- Three of these posts carry a gauge's housing on its hot oven, and must leak little heat. Heights are from the top of the housing's floor.
- Floor: aluminium, 5 mm thick, at about 15 °C, with an M3 thread right through, countersunk to 4.4 mm on the far side. The post is screwed in from above, before the oven arrives.
- Oven block: 100 °C, underside at 8 mm. A 6 mm hole in it ends on a shoulder at 13 mm, which rests on the post. An M3 screw comes down through the shoulder to 8.5 mm and pulls the two together.
- The posts stand on a 23 mm radius.
- Load: 100 N sideways on the body, 102 mm above the post's middle, gives 100 × 102 / (1.5 × 23) = 296 N along one post, and 33 N across each.
- Heat: 2 W at most through all three.
- 9,000 a year.

Strength and heat pull opposite ways here, so I want a strong metal that conducts badly. Titanium grade 5 conducts about 7 W/mK, and I turn the post from 5 mm hexagon bar.

The heat is held back by a neck 2.4 mm in diameter and 4.2 mm long. Three of them pass 3 × 7 × 4.52e-6 / 0.0042 × 85 = 1.9 W. Stainless steel, at about 16 W/mK, would pass 4.4 W.

The same neck is as thin as the stud's root, and it also bends. Under the load it sees 296 / 4.52 = 65 MPa along its length, and 33 × 2.1 / 1.36 = 51 MPa from bending, far below the alloy's yield of about 830 MPa.

Heat bends it much harder. At 100 °C the aluminium block outgrows the floor by 23 × 23.6e-6 × 85 = 0.046 mm at each post. With both ends held rigidly the neck would see 3 × 114,000 × 2.4 × 0.046 / 4.2² = 2,140 MPa and yield, so the post's top must slip on the shoulder first. The 6 mm hole leaves it 0.1 mm to do so.

The M3 screws must therefore be tightened to no more than 0.5 Nm. Each then pulls about 830 N cold, and about 1,400 N hot, because the aluminium that it clamps outgrows the 40 mm stainless screw. Dry titanium on aluminium can reach a friction of 0.4. The shoulder would then hold up to 560 N, and the neck would yield at 560 × 2.1 / 1.36 = 865 MPa. So the post's top face must also get a smear of molybdenum disulphide paste before the oven goes on, which keeps the friction under 0.2. At 0.2 the shoulder slips at 280 N, which bends the neck with 280 × 2.1 / 1.36 = 430 MPa. With the load's 116 MPa that makes about 550 MPa, still under the yield.

Above the neck the bar's hexagon is left for 8 mm. It takes the spanner, and at 5.8 mm over its corners it enters the 6 mm hole. An M3 thread 5.5 mm deep takes the 4.5 mm of screw that reaches it.

Below, a 4.4 mm foot seats on the floor, and a 5 mm M3 stud fills its thickness. A 1 mm relief under the foot lets it seat fully.

The part in CadQuery (millimetres):

```python
"""Oven post. The thin neck keeps the oven's heat from the base. Origin under the foot"""

import math

import cadquery as cq

BASE_FLOOR = 5
POST_AF = 5
POST_Z = 18
POST_HEAD = 8
POST_TAP = 5.5
POST_NECK, FOOT_D, FOOT_H, STUD_ROOT, STUD_RELIEF = 2.4, 4.4, 0.8, 2.4, 1
M3 = 3


def section(*corners):
    """Half section of a round piece, from (diameter, z) corners."""
    return cq.Workplane("XZ").polyline([(d / 2, z) for d, z in corners]).close()


top = POST_Z - BASE_FLOOR
stem = section((0, top), (POST_NECK, top), (POST_NECK, FOOT_H), (FOOT_D, FOOT_H), (FOOT_D, 0), (STUD_ROOT, 0), (STUD_ROOT, -STUD_RELIEF),
               (M3, -STUD_RELIEF), (M3, 0.3 - BASE_FLOOR), (STUD_ROOT, -BASE_FLOOR), (0, -BASE_FLOOR)).revolve(360, (0, 0, 0), (0, 1, 0))

post = (
    cq.Workplane("XY", origin=(0, 0, top))
    .polygon(6, POST_AF / math.cos(math.pi / 6))
    .extrude(-POST_HEAD)
    .union(stem)
    .faces(">Z").workplane(origin=(0, 0, top)).hole(M3, POST_TAP)
    .faces(">Z").workplane(origin=(0, 0, top)).hole(2.5, POST_TAP + 1)
)

result = post
```
